One part on the shaft shall do two jobs: catch a lock pin at the shaft's zero, and end its travel. Heights are from the shaft's mounting face; angles are from x, at zero.

- Shaft: 11.995 mm, with two flats 10.1 mm across, square to x, up to a height of 20.5 mm, then a thinner round neck. A spacer ends at 17.5 mm, and the clamping nut starts at 22 mm. Both are 14 mm across. The nut presses with 1.5 kN.
- Lock pin: at 90°, 11.2 mm radius. Its cone has 5° a side and is 4.1 mm across at the collar, which lands at 20 mm. The pin enters 0.6 mm, and elsewhere it rides on your face.
- Fixed stop: a sleeved pin 5 mm across at 70°, 15.5 mm radius, from 19.8 to 22.3 mm.

Travel is −92° to +182°, with contact 5° beyond. A hand's push gives 320 N at the stop and 450 N at the pin. Turning room: 17.7 mm radius from 20 to 22.5 mm. Below, the part that carries the lock pin rises to 19.5 mm and leaves 7.2 mm radius. 100 a year.

The face is rubbed by a hardened pin, and the lug is struck, so the disc is 16MnCr5: a hard case over a tough core. It is turned from bar, milled, case-hardened, ground at both ends, and wire-cut at the bore's flats.

The plate is 25 mm across and 2 mm thick, with its face at 20 mm. It is unbroken but for the notch, so the pin can drop in only at zero. The notch is 4.2 mm wide at the face and narrows with the pin's cone, leaving 0.05 mm a side. It is open at the rim, so a cutter can enter from the side.

The lug reaches 17 mm radius. Half its angle is 180° − 137° of half travel − 5° − 9.3° for the sleeve = 28.7°, centred on 205°. Its roots have 2.2 mm fillets.

The bore is 12.05 mm with flats 10.12 mm across, so the disc slides on. The nut's friction holds about 3 N m (1.5 kN × 0.15 × 6.5 mm × two faces) against the push's 5 N m, so it is the flats that must keep the notch at zero. Flats 10.24 mm across would let the disc turn 1.3° each way, which is 0.25 mm at the pin, and the pin's tip has only 0.1 mm a side to enter the notch. Wire-cut after hardening, to within 0.005 mm, the flats leave 0.04 mm at the pin at most on the shaft's 10.1 mm. That is also less than the notch's 0.05 mm a side, so the pin drops in as far as its collar. A 14 mm hub reaches down to the spacer.

CAD program (build123d, mm):

```python
"""Lock disc. A full plate for the lock pin to ride on, with a notch that takes its cone at zero, and a lug whose flanks meet the stop pin."""

import math
from build123d import *

TRAVEL = (-92, 182)  # degrees from the shaft's zero
OVERRUN = 5  # from the controller's limit to the cushioned stop
SMALL_BLEND = 2.2  # inside corners left by a 4 mm cutter
PILOT_PLAY = 0.02  # on the diameter, in keyed_bore's default, which the disc does not use
HUB_D = 14
JOURNAL_D = 11.995
FLAT_X = 5.05
FLAT_PLAY = 0.01  # a side; wire-cut after hardening, so that the notch stays at zero
NUT_Z = 22
LOCK_STROKE = 0.8
LOCK_PIN_D = 4
LOCK_CONE = 5
LOCK_TIP_Z = 19.8
NOTCH_PLAY = 0.05
DISC_D, DISC_T, DISC_BORE, DISC_HUB_Z, LUG_D, NOTCH_R = 25, 2, 12.05, 17.5, 34, 8.6
DISC_Z = NUT_Z - DISC_T
STOP_R = 15.5
STOP_ANGLE = 70
STOP_D = 5
LUG_MIDDLE = STOP_ANGLE + 180 - sum(TRAVEL) / 2
LUG_ANGLE = 180 - (TRAVEL[1] - TRAVEL[0]) / 2 - OVERRUN - math.degrees(math.asin(STOP_D / 2 / STOP_R))  # each way from its middle


def polar(radius, angle):
    return radius * math.cos(math.radians(angle)), radius * math.sin(math.radians(angle))


def cone_r(z):
    """Radius of the released lock pin's cone at a height."""
    return LOCK_PIN_D / 2 + (LOCK_TIP_Z - z) * math.tan(math.radians(LOCK_CONE))


def notch_half(z):
    """Half the width of the lock disc's notch at a height."""
    return cone_r(z - LOCK_STROKE) + NOTCH_PLAY


def keyed_bore(d=JOURNAL_D + PILOT_PLAY):
    """Bore for the shaft: round, with two flats."""
    with BuildSketch() as bore:
        Circle(d / 2)
        Rectangle(2 * (FLAT_X + FLAT_PLAY), d + 1, mode=Mode.INTERSECT)
    return bore.sketch


mouth, throat = notch_half(DISC_Z), notch_half(NUT_Z)
flanks = (LUG_MIDDLE - LUG_ANGLE, LUG_MIDDLE + LUG_ANGLE)
with BuildPart() as disc:
    with BuildSketch(Plane.XY.offset(DISC_Z)) as plate:
        Circle(LUG_D / 2)
        Polygon((0, 0), *[polar(LUG_D, angle) for angle in flanks], align=None, mode=Mode.INTERSECT)
        Circle(DISC_D / 2)
        fillet([plate.vertices().sort_by_distance(polar(DISC_D / 2, angle))[0] for angle in flanks], SMALL_BLEND)
    extrude(amount=DISC_T)
    with BuildSketch(Plane.XZ.offset(-NOTCH_R)):
        Polygon((-mouth, DISC_Z), (mouth, DISC_Z), (throat, NUT_Z), (-throat, NUT_Z), align=None)
    extrude(amount=-DISC_D / 2, mode=Mode.SUBTRACT)
    with BuildSketch(Plane.XY.offset(DISC_HUB_Z)):
        Circle(HUB_D / 2)
    extrude(amount=DISC_Z - DISC_HUB_Z)
    extrude(keyed_bore(DISC_BORE), amount=NUT_Z, mode=Mode.SUBTRACT)

result = disc.part
```
